A child cranks the base of a toy robot arm round through this worm, and the arm must stay put when the crank is let go. The worm turns a nylon wheel of 34 teeth, module 1.25, 8 mm wide, with its axis at right angles and 27.25 mm away; one turn of the worm moves the wheel by one tooth. It sits on a plain steel hexagon bar, 3 mm across flats, that carries up to 0.18 N·m at about two turns a second, and it must be pushed on by hand without tools. Two bearing walls, 22 mm apart and centred on the wheel's axis, take its thrust. It runs dry, indoors, and 50,000 are needed a year.

The wheel's pitch radius is 21.25 mm, so the centre distance leaves 6 mm for the worm. One start of module 1.25 on that radius has a lead of 3.93 mm and a lead angle of 6°. With a friction of about 0.2 the wheel cannot drive it back, so the arm holds without a brake.

Acetal runs dry against nylon with little wear. The worm is injection moulded, split along its axis, and a slide forms the hexagon. The thread has full depth over 13 mm, a little over three leads, and its ends taper into hubs. The hubs make it 21.8 mm long, which leaves 0.2 mm between the bearing walls.

The socket is 3.1 mm across flats, so it slides along the bar. Only at its far end do three crush ribs, 2 mm long, grip the steel. They keep the push within a hand's strength, while the flats carry the torque.

The model, in CadQuery:

```python
"""Worm. One right-hand start, with a crest on +x at z = 0."""

import math
import cadquery as cq

MODULE = 1.25
BACKLASH = 0.25
WORM_R, WORM_HALF, WORM_HUB = 6, 8, 10.9
BAR_AF = 3
BAR_PLAY, CRUSH_D, CRUSH_LENGTH, CRUSH = 0.1, 0.8, 2, 0.03  # the bars' sockets, and how far their crush ribs stand into a bar


def turned(*profile):
    """A solid of revolution about z, from corners (r, z)."""
    return cq.Workplane("XZ").polyline(profile).close().revolve(360, (0, 0, 0), (0, 1, 0))


def hex_socket():
    """A socket for a bar, with a lead-in at its mouth. The bar slides in, and is pressed by hand between three crush ribs at the far end."""
    lead = turned((0, WORM_HUB), (BAR_AF / 2 + 0.5, WORM_HUB), (BAR_AF / 2 - 0.2, WORM_HUB - 0.7), (0, WORM_HUB - 0.7))
    bottom = cq.Workplane("XY", origin=(0, 0, -WORM_HUB))
    ribs = (
        bottom.polarArray((BAR_AF + CRUSH_D) / 2 - CRUSH, 30, 360, 3)
        .circle(CRUSH_D / 2)
        .extrude(CRUSH_LENGTH)
        .faces(">Z")
        .edges()
        .chamfer(0.1)
    )
    return bottom.polygon(6, 2 * (BAR_AF + BAR_PLAY) / math.sqrt(3)).extrude(2 * WORM_HUB).union(lead).cut(ribs)


lead, tip, root = math.pi * MODULE, WORM_R + MODULE, WORM_R - 1.25 * MODULE
half = lambda r: lead / 4 + BACKLASH / 3 + (r - WORM_R) * math.tan(math.radians(20))
section = cq.Workplane("XZ").polyline([
    (root, lead / 2 - half(root)),
    (tip + 0.2, lead / 2 - half(tip + 0.2)),
    (tip + 0.2, lead / 2 + half(tip + 0.2)),
    (root, lead / 2 + half(root)),
]).close()
groove = section.sweep(cq.Workplane(obj=cq.Wire.makeHelix(lead, lead, WORM_R)), isFrenet=True)

part = turned(
    (0, -WORM_HUB),
    (3.2, -WORM_HUB),
    (3.4, -WORM_HALF - 1),
    (tip, -WORM_HALF + 1.5),
    (tip, WORM_HALF - 1.5),
    (3.4, WORM_HALF + 1),
    (3.2, WORM_HUB),
    (0, WORM_HUB),
).rotate((0, 0, 0), (0, 0, 1), 45)
for turn in range(-4, 3):
    part = part.cut(groove.translate((0, 0, turn * lead)))

result = part.cut(hex_socket())
```
